Between a servo motor and its gear unit sits an end shield that joins the two and carries the rotor's front bearing; 2,000 a year are needed. From the gear unit's face, counting towards the gears as positive: the gear unit offers an 80 mm recess 3.5 mm deep, a 56 mm hole beyond it, and M6 threads on a 100 mm circle at 0, 90, 180 and 270°, for 16 mm hexagon screws put in from the motor's side. A 0.5 mm gasket lies on the face. The motor's housing ends at -42.5 mm, with a 100 mm bore and four M5 tie screws on a 116 mm circle at 45, 135, 225 and 315°, which reach to -32.5 mm. The bearing, 40 mm outside, lies from -10 to +2 mm and locates the rotor along the axis. A 17 x 35 x 7 mm seal keeps the gear oil out. Pinion forces load the bearing with about 1.9 kN at peak.

The shield has two plates with a neck between them. The gear screws go in from behind, and a 16 mm screw with its head is 20 mm long, so I leave 22 mm between the plates. The neck is 74 mm square; the washers begin 44 mm from the axis and clear it by 7 mm.

The rear plate is 13 mm thick and tapped M5, which gives the tie screws 10 mm of thread. Its spigot fits the motor's bore and carries an O-ring.

The bearing sits between a shoulder and a circlip, so it holds the rotor both ways. In front of it a 47 mm boss carries the seal and reaches into the gear unit's 56 mm hole.

Cast iron keeps the steel bearing's seat tight when warm. Sand casting with a ring core around the waist and a core inside gives the neck without milling it from solid. Spigots and bores are turned.

The part in build123d (millimetres):

```python
"""Front shield."""

from functools import cache
from math import cos, radians, sin, tan
from build123d import *

DRAFT = 1  # degrees, outside of castings
SAND_STOCK = 2
GASKET = 0.5
LEAD_IN = 0.5
DIAGONALS = (45, 135, 225, 315)
PITCH = {3: 0.5, 4: 0.7, 5: 0.8, 6: 1, 10: 1.5}  # ISO coarse threads
CLEAR = {3: 3.4, 4: 4.5, 5: 5.5, 6: 6.6}
BORE_CLIPS = {35: (37, 1.5, 1.6, 3.4), 40: (42.5, 1.75, 1.85, 3.9)}  # DIN 472, by bore: groove diameter, thickness, groove width, rim
BALL_BEARINGS = {"6202": (15, 35, 11, 21.4), "6203": (17, 40, 12, 24.4)}  # bore, outside, width, inner ring


def polar(radius, angle, centre=(0, 0)):
    return centre[0] + radius * cos(radians(angle)), centre[1] + radius * sin(radians(angle))


ADAPTER_D = 120
ADAPTER_SPIGOT = 80
ADAPTER_CIRCLE = 100
ADAPTER_SCREWS = [polar(ADAPTER_CIRCLE / 2, a) for a in (90, 180, 270, 0)]
SEAL_WIDTH = 7
FRAME_R, FRAME_HALF, FRAME_CHAMFER = 59, 53, 10.5
FRAME_FRONT = -42.5
FRAME_BORE = 100
TIE_SCREWS = [polar(58, a) for a in DIAGONALS]
SPIGOT_LENGTH = 6
SPIGOT_D = FRAME_BORE - 0.04
ORING_GROOVE = 97.6
ORING_WIDTH = 2
PLATE_FRONT, SHIELD_NECK, SHIELD_NECK_CORNER, SHIELD_FLANGE_BACK = -29.5, 74, 5, -7.5
SHIELD_SPIGOT_END, SHIELD_BOSS_D, SHIELD_BOSS_END, MOTOR_SEAL_D, SHIELD_LIP_D = 2.5, 47, 11.5, 35, 33.5
FRONT_BEARING_AT = -10
FRONT_BEARING_END = FRONT_BEARING_AT + BALL_BEARINGS["6203"][2]


def prism(outline, start, end, draft=0, mode=Mode.ADD):
    """An outline drawn from one station to another, narrowing by the draft."""
    with BuildPart() as block:
        extrude([f if f.normal_at().Z > 0 else -f for f in outline.faces()], amount=abs(end - start), taper=draft)
        if end < start:
            mirror(about=Plane.XY, mode=Mode.REPLACE)
    add(block.part.moved(Location((0, 0, start))), mode=mode)


def turned(profile, at=(0, 0), mode=Mode.ADD):
    """A profile of (diameter, station) revolved about an axis along Z."""
    with BuildSketch(Plane(origin=(*at, 0), x_dir=(1, 0, 0), z_dir=(0, -1, 0))) as section:
        with BuildLine():
            Polyline([(d / 2, z) for d, z in profile], close=True)
        make_face()
    revolve(section.sketch, Axis((*at, 0), (0, 0, 1)), mode=mode)


def bored(profile, at=(0, 0)):
    turned([(0, profile[0][1]), *profile, (0, profile[-1][1])], at, Mode.SUBTRACT)


def blend(part, stations, radius, inside=True):
    """Rounds the inside corners, or on a core the outside ones, that lie at these stations."""
    for station in stations:
        level = part.edges().filter_by(lambda e: max(abs((e @ t).Z - station) for t in (0, 0.5, 1)) < 0.01)
        fillet(level.filter_by(lambda e: e.is_interior == inside), radius)


def discs(diameter, places=((0, 0),)):
    with BuildSketch() as outline:
        with Locations(*places):
            Circle(diameter / 2)
    return outline.sketch


def rounded(width, height, radius, at=(0, 0)):
    with BuildSketch() as outline:
        with Locations(at):
            RectangleRounded(width, height, radius)
    return outline.sketch


def drill_point(diameter):
    return diameter / 2 / tan(radians(70))


def holes(places, diameter, depth, thread=None, pointed=False):
    """Holes against the Z of each place. With a thread of that length, diameter is its size and the tap drill runs on."""
    core = diameter - PITCH[diameter] if thread else diameter
    steps = [(diameter, -thread), (core, -thread)] if thread else []
    with BuildPart() as tool:
        turned([(0, 0), (diameter, 0), *steps, (core, -depth), (0, -depth - (drill_point(core) if thread or pointed else 0))])
    add([tool.part.moved(place) for place in places], mode=Mode.SUBTRACT)


def on_face(points, station, way=1):
    """Places on a face across the axis that looks forward (1) or back (-1)."""
    return [Location((x, y, station), (0 if way > 0 else 180, 0, 0)) for x, y in points]


def groove(diameter, root, start, width):
    """Profile points of a groove, in the order of rising stations."""
    return [(diameter, start), (root, start), (root, start + width), (diameter, start + width)]


def clip_groove(bore, start):
    return groove(bore, BORE_CLIPS[bore][0], start, BORE_CLIPS[bore][2])


def frame_outline(blend=0):
    with BuildSketch() as outline:
        Rectangle(2 * FRAME_HALF, 2 * FRAME_HALF)
        chamfer(outline.vertices(), FRAME_CHAMFER)
        fillet(outline.vertices(), 2)
        Circle(FRAME_R)
        if blend:
            fillet(outline.vertices().filter_by(lambda v: abs(Vector(v).length - FRAME_R) < 0.01 and abs(v.Y) > 1), blend)
    return outline.sketch


SHIELD_ROOM = [(91, FRAME_FRONT - SPIGOT_LENGTH - SAND_STOCK), (89, FRAME_FRONT + 3), (84, FRAME_FRONT + 6), (62, FRAME_FRONT + 6), (56, FRAME_FRONT + 9), (54, FRONT_BEARING_AT - 8), (48, FRONT_BEARING_AT - 5)]


@cache
def front_shield_outside():
    s = SAND_STOCK
    with BuildPart() as part:
        prism(frame_outline(3), PLATE_FRONT, FRAME_FRONT - s, DRAFT)
        prism(rounded(SHIELD_NECK, SHIELD_NECK, SHIELD_NECK_CORNER), PLATE_FRONT, SHIELD_FLANGE_BACK)
        prism(discs(ADAPTER_D + 2 * s), SHIELD_FLANGE_BACK, s - GASKET, DRAFT)
        fillet([e for e in part.edges() if abs(e.center().Z - PLATE_FRONT) * abs(e.center().Z - SHIELD_FLANGE_BACK) < 1e-6 and max(abs((e @ 0.5).X), abs((e @ 0.5).Y)) < SHIELD_NECK / 2 + 0.1], 3)
        prism(discs(FRAME_BORE + 2 * s + 0.4), FRAME_FRONT - s, FRAME_FRONT - SPIGOT_LENGTH - s, 2)
        prism(discs(ADAPTER_SPIGOT + 2 * s + 0.4), s - GASKET, SHIELD_SPIGOT_END + s, 2)
        prism(discs(SHIELD_BOSS_D + 2 * s + 0.6), SHIELD_SPIGOT_END + s, SHIELD_BOSS_END + s, 2)
        blend(part, [FRAME_FRONT - s, s - GASKET, SHIELD_SPIGOT_END + s], 2)
    return part.part


@cache
def front_shield_casting():
    with BuildPart() as part:
        add(front_shield_outside())
        bored([*SHIELD_ROOM, (SHIELD_LIP_D - 3, FRONT_BEARING_AT - 5), (SHIELD_LIP_D - 3, SHIELD_BOSS_END + SAND_STOCK)])
        blend(part, [station for _, station in (SHIELD_ROOM[k] for k in (1, 2, 5, 6))], 2)
    return part.part


def motor_spigot(face, way):
    """Spigot with its lead-in, from its end to the face that it stands on."""
    end = face + way * SPIGOT_LENGTH
    return [(SPIGOT_D - 2 * LEAD_IN, end), (SPIGOT_D, end - way * LEAD_IN), (SPIGOT_D, face)]


def oring_groove(face, way):
    return face + way * (SPIGOT_LENGTH / 2 + 0.3) - ORING_WIDTH / 2


def front_shield_profiles():
    bearing = BALL_BEARINGS["6203"][1]
    spigot, seal_at = ADAPTER_SPIGOT - 0.04, SHIELD_BOSS_END - SEAL_WIDTH
    gear_side = [(SHIELD_BOSS_D - 2, SHIELD_BOSS_END), (SHIELD_BOSS_D, SHIELD_BOSS_END - 1), (SHIELD_BOSS_D, SHIELD_SPIGOT_END), (spigot - 1, SHIELD_SPIGOT_END), (spigot, SHIELD_SPIGOT_END - LEAD_IN),
                 (spigot, -GASKET), (ADAPTER_D - 1, -GASKET), (ADAPTER_D, -GASKET - LEAD_IN), (ADAPTER_D, SHIELD_FLANGE_BACK - 2)]
    bearing_bore = [(bearing + 2, FRONT_BEARING_AT - 5), (bearing, FRONT_BEARING_AT - 4), (bearing, FRONT_BEARING_END), (SHIELD_LIP_D, FRONT_BEARING_END), (SHIELD_LIP_D, seal_at + 1)]
    seal_bore = [(MOTOR_SEAL_D + 1, SHIELD_BOSS_END), (MOTOR_SEAL_D, SHIELD_BOSS_END - 1), (MOTOR_SEAL_D, seal_at)]
    return gear_side, bearing_bore, seal_bore


FRONT_CLIP_GROOVE = FRONT_BEARING_AT - BORE_CLIPS[40][2]

gear_side, bearing_bore, seal_bore = front_shield_profiles()
with BuildPart() as part:
    add(front_shield_casting())
    turned([(0, FRAME_FRONT - SPIGOT_LENGTH), *motor_spigot(FRAME_FRONT, -1), (150, FRAME_FRONT), (150, gear_side[-1][1]), *gear_side[::-1], (0, SHIELD_BOSS_END)], mode=Mode.INTERSECT)
    turned(groove(FRAME_BORE + 1, ORING_GROOVE, oring_groove(FRAME_FRONT, -1), ORING_WIDTH), mode=Mode.SUBTRACT)
    bored(bearing_bore)
    bored(seal_bore)
    bored(clip_groove(40, FRONT_CLIP_GROOVE)[1:3])
    holes(on_face(ADAPTER_SCREWS, -GASKET), CLEAR[6], -GASKET - SHIELD_FLANGE_BACK + 0.5)
    holes(on_face(TIE_SCREWS, FRAME_FRONT, -1), 5, PLATE_FRONT - FRAME_FRONT + 1)

result = part.part
```
